- Joins a robot's shoulder pitch drive to its upper arm tube, inside a fork; swings ±110°.
- Datum: the drive's output face on its axis, y up, z toward the drive.
- Drive: flange 78 mm in diameter, eight M6 threads 12 mm deep on a 60 mm circle, a 5 mm dowel 30 mm above the axis.
- Far side: a 98 mm drum on the same axis, its end at z = −25, with M4 clearance holes on an 89 mm circle. It runs in the fork's second bearing.
- Arm tube: 45 × 2 mm, pointing down at z = −45, its end at y = −85.
- Cables enter the drum's far end on the axis, leave it through a 24 mm hole in its underside at z = −45, and go down the tube: sleeves of 6, 4.5, 4 and 4 mm.
- Room: fork walls at z = 1 and −75; a crosspiece 69 mm above the axis.
- Load: 136 N·m about the axis, about 120 N·m at the tube's end.
- 200 a year.

The tube hangs 45 mm to one side of the drive's face, so the bracket has to carry bending across that offset. I mill it from solid 6061, because a joint in the middle would lie just where the load turns the corner.

Round the axis it is a disc of 64 mm radius, which passes 5 mm under the crosspiece. Eight M6 screws clamp a 15 mm floor to the drive. Below, the metal slopes out around the drum to a foot over the tube. The drum sits in a 98.1 mm seat and is held by four M4 threads.

The tube slides over a spigot 40.75 mm across and 35 mm long, with 0.125 mm all round for adhesive. Two cross screws lie parallel to the joint's axis, where bending stress is lowest. A 24 mm bore takes the cables and still leaves about 20 MPa at the spigot's root.

The model, in build123d:

```python
"""Arm bracket."""

import math
from types import SimpleNamespace as Sizes
from build123d import *

J1_X, ARM_X = 259, 251  # the yaw axes, and the plane of the link tubes
PITCH = {1.6: 0.35, 2: 0.4, 2.5: 0.45, 3: 0.5, 4: 0.7, 5: 0.8, 6: 1, 8: 1.25}
CORE = {1.6: 1.25, 2: 1.6, 2.5: 2.05, 3: 2.5, 4: 3.3, 5: 4.2, 6: 5, 8: 6.8}
CLEAR = {1.6: 1.8, 2: 2.4, 2.5: 2.9, 3: 3.4, 4: 4.5, 5: 5.5, 6: 6.6, 8: 9}
COUNTERBORE = {1.6: 3.5, 2: 4.4, 2.5: 5.1, 3: 6.5, 4: 7.8, 5: 9.5, 6: 11, 8: 14.5}
PILOT_PLAY = 0.03
SLIP = 0.02
TUBE_PLAY = 0.25  # at a drawn tube that isn't machined; the adhesive fills it
CUT, KEEP = Mode.SUBTRACT, Mode.INTERSECT
XY, YZ, XZ = Plane.XY, Plane.YZ, Plane.XZ


def loop(corners):
    """A closed wire through corners (x, y) or (x, y, radius)."""
    points, runs = [Vector(c[0], c[1]) for c in corners], []
    for k, (p, corner) in enumerate(zip(points, corners)):
        radius = corner[2] if len(corner) > 2 else 0
        if not radius:
            runs.append((p,))
            continue
        a, b = (points[k - 1] - p).normalized(), (points[(k + 1) % len(points)] - p).normalized()
        half = math.acos(a.dot(b)) / 2
        reach = radius / math.tan(half)
        runs.append((p + a * reach, p + (a + b).normalized() * (radius / math.sin(half) - radius), p + b * reach))
    edges = []
    for run, following in zip(runs, runs[1:] + runs[:1]):
        if len(run) == 3:
            edges.append(Edge.make_three_point_arc(*run))
        if (following[0] - run[-1]).length > 1e-6:
            edges.append(Edge.make_line(run[-1], following[0]))
    return Wire(edges)


def outline(corners):
    return Face(loop(corners))


def both_sides(half):
    """Corners mirrored about x = 0."""
    return [*half, *((-c[0], *c[1:]) for c in reversed(half))]


def oblong(x0, x1, y0, y1, radius=0):
    return [(x0, y0, radius), (x1, y0, radius), (x1, y1, radius), (x0, y1, radius)]


def disc(d, at=(0, 0)):
    return Face(Wire.make_circle(d / 2, Plane((*at, 0))))


def teardrop(radius, half_width, length, corner=0):
    """Corners of a lug: round about the origin, tapering to a flat end at y = length."""
    lean = math.acos(radius / math.hypot(half_width, length)) - math.atan2(abs(length), half_width)
    tip = radius * math.tan((math.pi / 2 - lean) / 2)
    return both_sides([(tip, -math.copysign(radius, length), radius), (half_width, length, corner)])


def polar(radius, angle, at=(0, 0)):
    return at[0] + radius * math.cos(math.radians(angle)), at[1] + radius * math.sin(math.radians(angle))


def bolt_circle(pcd, count, start=None, at=(0, 0)):
    start = 180 / count if start is None else start
    return [polar(pcd / 2, start + k * 360 / count, at) for k in range(count)]


def pad(sketch, start, end, plane=XY, mode=Mode.ADD):
    """Extrudes a face, or a list of corners, between two heights above a plane."""
    face = sketch if not isinstance(sketch, list) else outline(sketch)
    extrude(plane.offset(start) * face, amount=end - start, dir=plane.z_dir, mode=mode)


def pocket(sketch, start, end, plane=XY):
    pad(sketch, start, end, plane, CUT)


def spin(profile, plane=XY, mode=Mode.ADD):
    """Revolves corners (radius, height) about a plane's normal."""
    revolve(plane.location * (XZ * outline(profile)), Axis(plane.origin, plane.z_dir), mode=mode)


def ring(outer, inner, start, end, plane=XY, mode=Mode.ADD):
    spin(oblong(inner / 2, outer / 2, start, end), plane, mode)


def seats(plane, height, spots, side=1):
    """Places on a face at that height, with z out of the metal: along the plane's normal, or against it for side -1."""
    return [plane.location * Pos(x, y, height) * Rot(0 if side > 0 else 180, 0, 0) for x, y in spots]


def drilled(places, *steps):
    """Holes of steps (diameter, depth), or (diameter, depth, diameter at that depth) for a cone."""
    profile, top = [(0, 0)], 0
    for d, depth, *cone in steps:
        for point in ((d / 2, -top), ((cone[0] if cone else d) / 2, -depth)):
            if point != profile[-1]:
                profile.append(point)
        top = depth
    drill = Solid.revolve(XZ * outline(profile + [(0, -top)]), 360, Axis.Z)
    add([drill.moved(p) for p in places], mode=CUT)


def tapped(places, m, depth, through=False):
    drilled(places, (m, depth), *([] if through else [(CORE[m], depth + 2 * PITCH[m])]))


def reamed(places, d, depth):
    """Blind; the drill runs on past the reamer."""
    drilled(places, (d, depth), (round(d - 0.2, 1), depth + 1.5))


def cleared(places, m, depth, counterbore=0):
    drilled(places, *([(COUNTERBORE[m], counterbore)] if counterbore else []), (CLEAR[m], depth))


SHIM_T, ROTOR_FLOAT = 0.5, 0.03  # each shim is picked from a set in steps of 0.02, to the measured stack


def ball_bearing(code, bore, od, width, grams):
    """Tight on the shaft (k5), and free to slide in its seat (H7)."""
    return Sizes(code=code, bore=bore, od=od, width=width, grams=grams, seat=od + 0.012, journal=bore + (0.01 if bore > 10 else 0.008))


B6805 = ball_bearing("6805", 25, 37, 7, 22)
REGISTER = 0.8  # depth to which a driven link sits over the output flange
SHOULDER = 1  # of the bulkhead, behind the rear bearing
CODE_T, CODE_GAP, HEAD_T = 1.6, 0.4, 1.6
HUB_CLEAR = 0.4  # between the bulkhead and the brake's hub
STAR_ROOM = HUB_CLEAR + 2
DISC_BRAKE_L = 14
SOLENOID_AT, LEADS_AT, SOCKET_AT = 210, 90, 330  # degrees round the axis, between the brake's screws


def screw_ring(pcd, m, count, start=None):
    return Sizes(pcd=pcd, m=m, spots=bolt_circle(pcd, count, start))


def drive_size(**sizes):
    d = Sizes(**sizes)
    d.motor0 = d.length + 0.5
    d.motor1 = d.motor0 + d.stack
    d.wall0 = d.motor1 + 0.5
    d.tail0 = d.wall0 + d.bearing.width
    d.wall1 = d.tail0 + SHOULDER
    d.code0 = d.wall1 + (STAR_ROOM if d.pin_brake else DISC_BRAKE_L) + CODE_GAP
    d.tail1 = d.code0 - 0.3
    d.head0 = d.code0 + CODE_T + CODE_GAP
    d.head1 = d.head0 + HEAD_T
    d.hub = d.bearing.bore + 2
    d.nose_floor = d.race - d.bearing.width - SHIM_T - ROTOR_FLOAT
    d.dowel_at = polar(d.out.pcd / 2, d.dowel_angle)
    d.fix_z = d.length if d.seat > d.fix.pcd else d.front
    d.lead_y = d.brake_disc / 2 + 1 + d.lead / 2 + d.lead_gap
    d.seal_z = d.face - d.nose_h
    d.sockets = list(zip(d.plugs, (LEADS_AT if d.pin_brake else SOLENOID_AT, SOCKET_AT)))
    return d


S32 = drive_size(name="32", gear="size 32, cased, 112 x 41", limits=(151, 233), od=112, seat=112, nose=88, nose_h=3, face=10.5, race=26, length=41,
                 flange=78, cup=81, wave=9, front=36, end=98, room=100,
                 out=screw_ring(60, 6, 8), out_depth=12, dowel=(5, 12), dowel_angle=90, fix=screw_ring(102, 5, 8), fix_depth=14, fix_seat=0, fix_length=0,
                 bearing=B6805, flats=24, tube=(20, 17), shaft_bore=21, stator=(92, 56), stack=20, lead=7, lead_gap=6, plugs=(),
                 pin_brake=True, brake=screw_ring(70, 4, 3, 30), brake_od=82, brake_disc=60, brake_screw=20, gear_grams=2200, motor_grams=620, brake_grams=(29, 12, 6),
                 ratio=100, watts=500, motor_nm=1.8, amps=(10, 17), brake_nm=3.2, rated=137, peak=233, speed=120)


def dowel_in(d):
    return round(0.6 * d.dowel[1] * 2) / 2


def register(d, through=0):
    """Cuts the pilot by which a driven link sits on an output flange, and the hole of the dowel that clocks it."""
    ring(d.flange + PILOT_PLAY, 0, 0, REGISTER, mode=CUT)
    if through:
        drilled(seats(XY, 0, [d.dowel_at]), (d.dowel[0] + SLIP, through))
    else:
        reamed(seats(XY, 0, [d.dowel_at]), d.dowel[0] + SLIP, d.dowel[1] - dowel_in(d) + 1)


SLOT, CHEEK_T = 38, 9.53  # half width of the fork's slot
J2_OUT = SLOT + CHEEK_T - S32.face
TUBE_D, TUBE_WALL, SPIGOT_L, SPIGOT_BORE, CROSS_SCREW = 45, 2, 35, 24, 12
SPIGOT_D = TUBE_D - 2 * TUBE_WALL - TUBE_PLAY
TUBE_Z = ARM_X - J1_X - J2_OUT
BRACKET_R, BRACKET_FOOT, BRACKET_BACK, BRACKET_PLATE, BRACKET_WELL = 64, 85, -3, -25, -15
BRACKET_SIDE = [(BRACKET_R + 1, REGISTER), (BRACKET_R + 1, BRACKET_PLATE), (30, BRACKET_PLATE, 8), (-52, -70), (-BRACKET_FOOT, -70), (-BRACKET_FOOT, -17), (-67, REGISTER)]
DRUM_D = 98
DRUM_SCREWS = bolt_circle(89, 4)


def spigot(d, inner, y0, y1, z, screw, turn=0):
    """A tube seat along y, with two cross screws near its root at y0: along z, or turned about the seat."""
    way = math.copysign(1, y1 - y0)
    axis, r, length = Plane((0, y0, z), z_dir=(0, way, 0)), d / 2, abs(y1 - y0)
    spin([(0, 0), (r, 0), (r, length - 1), (r - 1, length), (0, length)], axis)
    tapped([Pos(0, y0 + way * CROSS_SCREW, z) * Rot(0, turn + half, 0) * Pos(0, 0, d / 2) for half in (0, 180)], screw, d / 2 - inner / 4, through=True)


with BuildPart() as bracket:
    pad(teardrop(BRACKET_R, 32, -BRACKET_FOOT), -70, BRACKET_BACK)
    pad(BRACKET_SIDE, -BRACKET_R - 1, BRACKET_R + 1, YZ, KEEP)
    ring(S32.flange + 6, 0, BRACKET_BACK, REGISTER)
    register(S32, -BRACKET_WELL)
    spigot(SPIGOT_D, SPIGOT_BORE, -BRACKET_FOOT, -BRACKET_FOOT - SPIGOT_L, TUBE_Z, 4)
    ring(DRUM_D + 0.1, 0, -71, BRACKET_PLATE, mode=CUT)
    ring(74, 0, BRACKET_PLATE, BRACKET_WELL, mode=CUT)
    ring(20, 0, BRACKET_WELL, 0, mode=CUT)
    pocket(disc(SPIGOT_BORE, (0, TUBE_Z)), 40, BRACKET_FOOT + SPIGOT_L, XZ)
    cleared(seats(XY, BRACKET_WELL, S32.out.spots, -1), 6, -BRACKET_WELL)
    tapped(seats(XY, BRACKET_PLATE, DRUM_SCREWS, -1), 4, 9)

result = bracket.part
```
